Design the finger for a robot's pneumatic gripper. Two identical ones face each other, so 3,000 a year. Zero is the upper of two M6 threads in the jaw's outer face; the other is 18 mm below. The jaw is 16 mm wide and 13 mm thick, and reaches from 12.5 mm above zero to 27 mm below. The gripper's rail starts 13 mm above zero. The jaw's guide, 10 mm wide at its underside, juts 12 mm out beyond the jaw's outer face, from 12 mm above zero upward. The jaws' outer faces travel between 56 and 34 mm apart. Parts are rough castings of 2 kg, 50 to 60 mm across, to be held between 60 and 87 mm below zero with 160 N a jaw. They are pushed against a grinding belt and must neither turn nor slip. Dust everywhere.

The jaws close from 56 to 34 mm, but the parts are 50 to 60. Setting each gripping face 5 mm outward gives 66 to 44 mm, which centres the parts in the stroke. That face is a step milled 7 mm into the finger's inner side. Nine V grooves, 1 mm deep at 2.5 mm pitch, give the dust somewhere to go. They can't be counted on to bite: the ridges between them are 0.5 mm flats of aluminium, softer than iron.

So friction does the holding. At a coefficient of 0.2 the two faces hold 2 x 0.2 x 160 = 64 N. The casting's weight takes 20 N, which leaves 44 N for the belt. Against turning about the line between the faces they hold 64 N x 14 mm, or 0.9 N m, if they bear evenly, and less if a rough casting touches near their middle. The belt's force isn't given. If it passes 44 N, or its moment about that line 0.9 N m, it can tear the casting out, and both draw on the same friction. Before fingers are made, force and moment must be known to stay well below these figures, or the gripping faces must be shaped to the casting.

At the top, a 2 mm deep seat fits round the 16 mm jaw, so the screws don't have to resist turning. Their heads are sunk 7 mm into the outer face. The finger is 40 mm wide and 98 mm long, with a 7 mm slot up the middle of its tip. With 160 N at the very end, the section at the lower screw sees about 10 MPa, so 6061-T6 is plenty and keeps the tool light. It is milled from bar in two set-ups and anodised.

The part in build123d (millimetres):

```python
"""Finger, drawn where it sits on the open gripper: x across, y outward from the gripper's middle, z up. The brief's zero lies at (0, 28, -297)."""

import math
from collections import namedtuple
from build123d import *

LEAD = 0.5  # lead-in chamfer
PLAY = 0.03  # on each side of the jaw in its seat
MARK_DEEP = 1  # depth of the V grooves
CLEAR = {3: 3.4, 4: 4.5, 5: 5.5, 6: 6.6, 8: 9, 10: 11, 12: 13.5, 16: 18}
SINK = {3: 6.5, 4: 8, 5: 10, 6: 11, 8: 14.5, 10: 17.5, 12: 19.5}
CENTRE = (0, 0)


def polar(r, angle, at=CENTRE):
    return at[0] + r * math.cos(math.radians(angle)), at[1] + r * math.sin(math.radians(angle))


def ring(pcd, count, at=CENTRE, start=0):
    return [polar(pcd / 2, start + 360 * k / count, at) for k in range(count)]


def rect(u0, u1, v0, v1, r=0):
    return [(u0, v0, r), (u1, v0, r), (u1, v1, r), (u0, v1, r)]


JAW_OUT = 28
JAW_WIDE = 16
FINGER_TOP, FINGER_STEP, FINGER_TIP, FINGER_WIDE, FINGER_T = -286, -338, -384, 40, 15
FINGER_SCREWS = [(0, -297), (0, -315)]
SERRATIONS, SERRATION_PITCH = 9, 2.5  # across the gripping step


def spot(side, level, at=CENTRE):
    u, v = at[:2]
    return Vector({"x": (level, u, v), "y": (u, level, v), "z": (u, v, level)}[side[-1]])


def sign(side):
    return -1 if side[0] == "-" else 1


def seat(side, level, at=CENTRE, turn=0):
    """The place on a face whose z looks toward that side, turned from u toward v."""
    return Location(Plane(spot(side, level, at), x_dir=spot(side, 0, polar(1, turn)), z_dir=spot(side, sign(side))))


def corners(points):
    """For each corner (u, v, radius): where its arc begins, its middle and its end; a sharp corner gives one point."""
    out = []
    for before, here, after in zip(points[-1:] + points[:-1], points, points[1:] + points[:1]):
        p, r = Vector(*here[:2]), here[2] if len(here) > 2 else 0
        a, b = (Vector(*before[:2]) - p).normalized(), (Vector(*after[:2]) - p).normalized()
        half = math.acos(max(-1, min(1, a.dot(b)))) / 2
        arc = [p + a * (r / math.tan(half)), p + (a + b).normalized() * (r / math.sin(half) - r), p + b * (r / math.tan(half))] if r else [p]
        out.append([(q.X, q.Y) for q in arc])
    return out


def contour(points, axis="z", level=0):
    """A closed outline of lines and corner arcs."""
    arcs, edges = [[spot(axis, level, q) for q in arc] for arc in corners(points)], []
    for arc, following in zip(arcs, arcs[1:] + arcs[:1]):
        if len(arc) == 3:
            edges.append(Edge.make_three_point_arc(*arc))
        if (following[0] - arc[-1]).length > 1e-5:
            edges.append(Edge.make_line(arc[-1], following[0]))
    return Wire(edges)


def inset(points, by):
    """The same outline moved inward."""
    area = sum(a[0] * b[1] - b[0] * a[1] for a, b in zip(points, points[1:] + points[:1]))
    way, out = math.copysign(1, area), []
    for before, here, after in zip(points[-1:] + points[:-1], points, points[1:] + points[:1]):
        p, r = Vector(*here[:2]), here[2] if len(here) > 2 else 0
        a, b = (p - Vector(*before[:2])).normalized(), (Vector(*after[:2]) - p).normalized()
        q = p + Vector(-a.Y - b.Y, a.X + b.X) * (way * by / (1 + a.dot(b)))
        out.append((q.X, q.Y, max(r - by * math.copysign(1, a.cross(b).Z * way), 1) if r else 0))
    return out


def pad(points, axis, start, end, draft=0, edge=0):
    """An outline extruded from one level to another, with draft, and its far edge rounded."""
    with BuildPart() as part:
        if draft:
            far = inset(points, abs(end - start) * math.tan(math.radians(draft)))
            loft([Face(contour(points, axis, start)), Face(contour(far, axis, end))], ruled=True)
        else:
            extrude(Face(contour(points, axis, start)), amount=abs(end - start), dir=spot(axis, end - start).normalized())
        if edge:
            fillet(part.faces().sort_by(Axis((0, 0, 0), spot(axis, end - start)))[-1].edges(), edge)
    return part.part.solid()


def spun(profile, axis="z", at=CENTRE):
    """A profile of (radius, level, corner radius) revolved about an axis."""
    place = Plane(spot(axis, 0, at), x_dir=spot(axis, 0, polar(1, 257)), z_dir=spot(axis, 1))
    with BuildPart() as part:
        revolve(place * Face(contour(profile, "y")), Axis(place.origin, place.z_dir))
    return part.part.solid()


def rod(d, axis, start, end, at=CENTRE):
    return Solid.make_cylinder(d / 2, abs(end - start), Plane(spot(axis, min(start, end), at), z_dir=spot(axis, 1)))


Cut = namedtuple("Cut", "kind name side level at d depth over was")


def facing(name, side, level, region, over=4, walled=False):
    return Cut("pocket" if walled else "face", name, side, level, region, 0, 0, over, 0)


def drill(name, side, level, points, d, depth, over=0):
    return Cut("drill", name, side, level, points, d, depth, over, 0)


def sink(name, side, level, points, d, over):
    return Cut("sink", name, side, level, points, d, 0, over, 0)


def vee(name, side, level, start, end):
    return Cut("vee", name, side, level, [start, end], 2 * MARK_DEEP, MARK_DEEP, 0, 0)


def pilot_hole(cut):
    """Diameter and depth of the drilled hole under a tap or reamer."""
    return (round(cut.d - cut.was + 0.01, 1), cut.depth + 2.5 * cut.was) if cut.kind == "tap" else (round(cut.d) - (0.2 if cut.d < 13 else 0.5), cut.depth + 1)


def removed(cut):
    """The metal that a machined feature takes away."""
    if cut.kind in ("face", "pocket"):
        return [pad(cut.at, cut.side, cut.level, cut.level + sign(cut.side) * cut.over)]
    if cut.kind == "back_face":
        return [rod(cut.d, cut.side, cut.level, cut.level - sign(cut.side) * cut.depth, cut.at[0])]
    r, top, point = cut.d / 2, cut.over + 0.2, math.tan(math.radians(20))
    if cut.kind in ("keyseat", "slot"):
        (u, v), long = (b - a for a, b in zip(*cut.at)), math.dist(*cut.at)
        return [seat(cut.side, cut.level, cut.at[0], math.degrees(math.atan2(v, u))) * pad(rect(-r, long + r, -r, r, r), "z", -cut.depth, top)]
    if cut.kind == "vee":
        (u, v), long = (b - a for a, b in zip(*cut.at)), math.dist(*cut.at)
        flank = Face(contour([(0, -cut.depth), (r + 1, 1), (0, 1)], "x"))
        ends = [Solid.revolve(flank, 180, Axis.Z), Pos(long, 0) * Rot(0, 0, 180) * Solid.revolve(flank, 180, Axis.Z)]
        return [seat(cut.side, cut.level, cut.at[0], math.degrees(math.atan2(v, u))) * pad([(0, -cut.depth), (r + 1, 1), (-r - 1, 1)], "x", 0, long).fuse(*ends)]
    if cut.kind in ("tap", "ream"):
        d, deep = pilot_hole(cut)
        wall = [(r, top), (r, -cut.depth), (d / 2, -cut.depth), (d / 2, -deep), (0, -deep - point * d / 2)]
    elif cut.kind == "bore":
        wall = [(r + LEAD + top, top), (r, -LEAD), (r, -cut.depth), (0, -cut.depth)]
    else:
        wall = [(r, top), (r, -cut.depth), (0, -cut.depth - point * r * (cut.kind == "drill"))]
    tool = spun([(0, top)] + wall)
    return [seat(cut.side, cut.level, at) * tool for at in cut.at]


FINGER_IN, FINGER_OUT, FINGER_SLOT = JAW_OUT - 2, JAW_OUT + FINGER_T, 7
FINGER = [(-FINGER_WIDE / 2, FINGER_TOP, 2), (-FINGER_WIDE / 2, FINGER_TIP, 2), (-FINGER_SLOT / 2, FINGER_TIP, 1), (-FINGER_SLOT / 2, FINGER_TIP + 36, 3.2),
          (FINGER_SLOT / 2, FINGER_TIP + 36, 3.2), (FINGER_SLOT / 2, FINGER_TIP, 1), (FINGER_WIDE / 2, FINGER_TIP, 2), (FINGER_WIDE / 2, FINGER_TOP, 2)]
FINGER_CUTS = [facing("seat for the jaw", "-y", JAW_OUT, rect(-JAW_WIDE / 2 - PLAY, JAW_WIDE / 2 + PLAY, -330, FINGER_TOP + 10, 4.5), 2.5, walled=True),
               facing("gripping step", "-y", JAW_OUT + 5, rect(-32, 32, FINGER_TIP - 12, FINGER_STEP - 18, 6.5), 7.5, walled=True),
               drill("screws", "-y", JAW_OUT, FINGER_SCREWS, CLEAR[6], FINGER_T + 0.5), sink("screw heads", "+y", FINGER_OUT - 7, FINGER_SCREWS, SINK[6], 7),
               *(vee("serration", "-y", JAW_OUT + 5, *ring(FINGER_WIDE + 4, 2, (0, FINGER_TIP + SERRATION_PITCH * (k + 1)))) for k in range(SERRATIONS))]

with BuildPart() as part:
    add(pad(FINGER, "y", FINGER_IN, FINGER_OUT))
    for cut in FINGER_CUTS:
        add(removed(cut), mode=Mode.SUBTRACT)

result = part.part
```
